Inside a robot's forearm a hollow shaft carries a belt drive forward to the wrist; this is its rear half, one per robot, 200 a year. From its rear end, a belt pulley with a 40 mm bore and a 1 mm flat sits over the first 28 mm, and a sealed 40 × 52 × 7 ball bearing from 30 to 37.

A drawn-cup needle bearing, 32 outside and 12 long, presses into the rear mouth and carries a second shaft, which grows to 28 mm ahead of it and turns freely inside. At 316 the part meets the front half, a tube 45 outside and 31 inside with a spigot 38.02 across and 30 long, to which it is joined for good. Torque peaks at 16 N·m, speed at 2,300 rpm.

The loads are small: at the journal, 40 outside and 32 inside, 16 N·m makes only about 2 MPa of shear. Running true and leaving room for the inner shaft matter more, so I turn it from drawn C45 tube and save drilling a long bore.

The body is 45 outside with a 31 bore, which clears the inner shaft by 1.5 all round. The rear 37 mm is drawn at its finished 40; it is turned to 40.3 first, which leaves 0.3 to grind. A 1.5 mm step locates the ball bearing. The bearing's inner ring takes a shoulder of about 43 at most, and the body's full 45 would stand 1 mm too high and rub on the seal, so the first 1 mm of the body ahead of the bearing is turned down to 43. A milled flat, 28 long, drives the pulley. The mouth opens to 32 for 12 mm, so the needle cup stops on a small shoulder. At the front a 38 mm socket, 31 deep, shrinks onto the spigot with 0.02 of grip and lines up the halves; a bevelled edge forms half of the weld groove. C45 can crack beside a cold weld, so the joined halves are heated to about 250 °C before welding and cool slowly after it. The journals are ground between centres after welding, which trues them; a bow in the tube between them stays, and takes its share of the 1.5 clearance.

The model, in CadQuery:

```python
"""Outer rear end. z runs forward from the elbow's axis: the rear end lies at z = -156, the joint with the front half at 160."""

import cadquery as cq

LEAD_IN = 0.6
WEB_X = -126
FLAT = 1
OUTER_TUBE = (45, 31)
SHAFT_JOINT_X, SHAFT_SPIGOT_L, SHAFT_GROOVE = 160, 30, 2
PULLEY_4_X = -156

r, bore, fit, z = OUTER_TUBE[0] / 2, OUTER_TUBE[1] / 2, round(sum(OUTER_TUBE) / 2) / 2, SHAFT_JOINT_X

# The ball bearing's inner ring takes a shoulder of 43 at most; the full tube would rub on its seal
outside = [
    (20 - LEAD_IN, PULLEY_4_X),
    (20, PULLEY_4_X + LEAD_IN),
    (20, WEB_X + 7),
    (21.5, WEB_X + 7),
    (21.5, WEB_X + 8),
    (r, WEB_X + 8),
    (r, z - SHAFT_GROOVE),
    (r - SHAFT_GROOVE, z),
]

# The front half's spigot is shrunk into the rear half, and the groove between them is welded; the lathe takes 500
inside = [
    (16 + LEAD_IN, PULLEY_4_X),
    (16, PULLEY_4_X + LEAD_IN),
    (16, PULLEY_4_X + 12),
    (bore, PULLEY_4_X + 12),
    (bore, z - SHAFT_SPIGOT_L - 1),
    (fit, z - SHAFT_SPIGOT_L - 1),
    (fit, z - 0.3),
    (fit + 0.3, z),
]

shaft = cq.Workplane("XZ").polyline(outside + inside[::-1]).close().revolve(360, (0, 0, 0), (0, 1, 0))

# The flat on a shaft's end, which drives a hub; it looks along x
flat = cq.Workplane("XY", origin=(20 - FLAT, 0, PULLEY_4_X - 6)).box(
    FLAT + 0.5, 40 + 12, 34, centered=(False, True, False)
)

result = shaft.cut(flat)
```
